Three mode lamps sit inside a cat ball, facing sideways, and their light has to come out at the ball's pole. Design the piece that brings it there.

Take the axis of the hole in the pole as datum, with z 0 at the hole's inner end and z rising into the ball. The hole is 2.8 mm across with a flat 1.1 mm from the axis on the +x side, and runs 2.7 mm down to the outer face, where nothing may stand out. The lamps lie in a row along y, within 4 mm, at z 2.9. They shine toward +x from a board whose face is at x −2.15, and need 0.6 mm of height. The piece goes in from inside the ball and is fixed for good. It carries no load but shocks from falls. 200,000 a year.

The light must turn through 90°, from +x to the pole. A 45° face does that in clear polycarbonate without a coating, because the angle is beyond PC's critical angle of about 39°. Injection moulding in a polished tool gives the face its finish.

The head is a prism 4.2 mm wide, so it spans the row of lamps. Its entry face stands at x −1.4, 0.75 mm from the board, which leaves room for the lamps. The sloping face crosses the axis at z 2.9, level with them.

Below it a 2.6 mm rod fills the hole with 0.2 mm of play for glue, and ends flush at the outer face with a tapered tip that finds the hole. The rod's flat lets it in one way round only, with the prism toward the lamps, but the play still lets it turn by up to 17° each way until the glue sets. A corner of the entry face would then reach x −2.0, 0.4 mm into the lamps, whose tops are at x −1.55. So the guide is glued in before the board is fitted, with a jig standing in the board's place. The entry face is pressed against the jig's straight edge at x −1.4, parallel to the board and 0.15 mm clear of the lamps' tops, until the glue sets. The glue is one that violet light sets in seconds through the clear PC, which soon frees the jig for the next shell. The head is wider than the hole and sets the depth.

CAD program (build123d, mm):

```python
"""Light guide. A rod under a prism, which stands over the lamps and turns their light toward the pole. A jig in the board's place holds it square while its glue sets."""

from build123d import *

DRAFT = 1
LEAD_IN = 0.3
PLAY = 0.2
SKIN_T = 1.5
LIP_Z = 17.8
POLE_Z = LIP_Z - SKIN_T
LIGHT_D = 2.8
LIGHT_FLAT = 1.1
PRISM_W = 4.2
PRISM_LAND = 0.5
LAMP_Z = -10.7
SEAT_Z = 13.6


def light_rod(play):
    """The light guide's section or its hole, with a flat that turns the prism toward the lamps."""
    with BuildSketch() as rod:
        Circle((LIGHT_D - play) / 2)
        with Locations((LIGHT_FLAT - play / 2, 0)):
            Rectangle(LIGHT_D, LIGHT_D, align=(Align.MIN, Align.CENTER), mode=Mode.SUBTRACT)
    return rod.sketch


half, mirror_z = LIGHT_D / 2, SEAT_Z + LAMP_Z
with BuildPart() as guide:
    extrude(light_rod(PLAY), amount=SEAT_Z - POLE_Z + LEAD_IN)
    extrude(guide.faces().sort_by(Axis.Z)[0], amount=LEAD_IN, taper=30)
    with BuildSketch():
        Rectangle(LIGHT_D, PRISM_W)
    extrude(amount=mirror_z + half - PRISM_LAND, taper=DRAFT)
    split(bisect_by=Plane((0, 0, mirror_z), z_dir=(1, 0, 1)), keep=Keep.BOTTOM)

result = guide.part
```
